A steering gearmotor hangs under a robot's frame and must shift along its belt to tension it. This part lies between the two. Take the motor's axis and the frame's underside as datum, with x toward the driven pulley.

- The gearbox face is 52 mm across, with a pilot 28 mm in diameter and 2 high. It has four M4 threads on a 45 mm circle, two of them on the x axis. Screws from above clamp it through slots in the frame.
- The motor moves 1.5 mm each way along x.
- The frame is 12 mm thick and has a straight edge across x at −30.
- The belt pulls with 640 N when set, and up to 940 N at peak torque.
- The tension must be finely adjustable and must not creep. 400 a year.

Creep is the main concern, so a jack screw backs up the clamping screws. The plate carries a tab that stands up behind the frame's edge, and an M5 screw through it pushes against that edge at half its thickness.

It is 5052-H32, 3 mm thick, laser cut and bent, with the M5 thread cut after bending. Three millimetres also bury the 2 mm pilot, so it can't rub on the frame.

The tab's inner face is at x −34.5: the edge at 30, plus 1.5 of travel, plus the 3 mm bend radius. Any closer, and the bend would meet the frame before the motor is fully in.

At 640 N the 26 mm wide section sees 640 × 7.5 / 39 + 640 / 78 = 131 MPa. At 940 N it would see 193, right at its yield of about 190, if the four clamping screws gave no grip at all, so they must share the peak.

The model, in CadQuery:

```python
"""Motor slide. Lies under z = 0, between gearbox and top frame, with the driven pulley toward +x. Its jack screw draws the motor back, and then keeps it from creeping in."""

import cadquery as cq

CLEAR = {3: 3.4, 4: 4.5, 5: 5.5, 6: 6.6}
GEAR_PILOT = 28
GEAR_PCD = 45
TAKE_UP = 1.5
SLIDE_T, SLIDE_D, SLIDE_TAB, SLIDE_TAB_H = 3, 56, 26, 11.5       # the plate's thickness and diameter; the width of the jack screw's tab, and its height above z = 0
JACK_D = 5
JACK_Z = 6
JACK_EDGE = 30
JACK_TAB = JACK_EDGE + TAKE_UP + SLIDE_T      # the tab's inner face

# the bent tab, with an inner bend radius of SLIDE_T
tab = (
    cq.Workplane("XZ")
    .lineTo(-JACK_TAB + SLIDE_T, 0)
    .tangentArcPoint((-JACK_TAB, SLIDE_T), relative=False)
    .lineTo(-JACK_TAB, SLIDE_TAB_H)
    .lineTo(-JACK_TAB - SLIDE_T, SLIDE_TAB_H)
    .lineTo(-JACK_TAB - SLIDE_T, SLIDE_T)
    .tangentArcPoint((-JACK_TAB + SLIDE_T, -SLIDE_T), relative=False)
    .lineTo(0, -SLIDE_T)
    .close()
    .extrude(SLIDE_TAB / 2, both=True)
)

jack = (
    cq.Workplane("YZ", origin=(-JACK_TAB, 0, JACK_Z))
    .circle(JACK_D / 2)
    .extrude(-SLIDE_T)
)

slide = (
    cq.Workplane("XY")
    .circle(SLIDE_D / 2)
    .extrude(-SLIDE_T)
    .union(tab)
    .pushPoints([(0, 0)])
    .hole(GEAR_PILOT + 0.2)
    .polarArray(GEAR_PCD / 2, 0, 360, 4)
    .hole(CLEAR[4])
    .cut(jack)
)

result = slide
```
